- Spans a conveyor frame from side to side, and carries the upright plates that hold its belt shafts. One sits near the front, one near the rear.
- Datum: the beam's own centreline, and the floor.
- Side plates: 4 mm steel, inner faces 3,082 mm apart.
- Four shaft plates stand on top, 15 mm thick, spread over the length. At the front they reach far out over another beam, so a panel at the belts' tips lifts this one with up to 1.7 kN in all.
- Room: 625 to 750 mm high, since a roller bed comes down to 750. At the rear, air jacks begin 51 mm to one side of the centreline.
- The belts' tips should dip less than 10 mm; they move about twice as far as this beam bends.
- 60 a year.

The load is upward at the front and the plates also pull sideways, so a closed section suits better than a channel. Stock S235 box, 50 x 100 x 3 mm, is sawn to 3,082 mm and welded between the side plates. It needs no holes. At the front, though, a 40 mm vent in one side plate, 712 mm up and 14 mm in front of the beam's centreline, would lie across the beam's front wall, and leave about 33 mm of that weld with no plate behind it. The side plate's designer is therefore asked to leave that one vent out. The next vent clears the beam by 38 mm and can stay.

It stands on edge, from 640 to 740 mm, which leaves 10 mm under the lowered roller bed. The 50 mm width stays 26 mm clear of the jacks and gives the shaft plates a flat top to be welded to.

With 1.08 million mm⁴, 1.7 kN spread over the length bends it 2.8 mm if the ends could turn freely. The tips would then dip about 6 mm. The welded ends reduce that.

The model, in OpenSCAD:

```openscad
// Cross beam. The origin is the middle of the beam, 690 mm above the floor; x runs along it and z is up.

$fn = 96;

TABLE_X = 1545;
TABLE_T = 4;
CROSS_BEAM_Z = [640, 740];
CROSS_BEAM_W = 50;

a = TABLE_T - TABLE_X;
b = TABLE_X - TABLE_T;
w = CROSS_BEAM_W;
h = CROSS_BEAM_Z[1] - CROSS_BEAM_Z[0];
wall = 3;

module rounded_rectangle(w, h, r) {
    offset(r) square([w - 2 * r, h - 2 * r], center = true);
}

module box_section(w, h, wall) {
    difference() {
        rounded_rectangle(w, h, 1.5 * wall);
        rounded_rectangle(w - 2 * wall, h - 2 * wall, 0.5 * wall);
    }
}

translate([a, 0, 0])
    rotate([90, 0, 90])
        linear_extrude(b - a)
            box_section(w, h, wall);
```
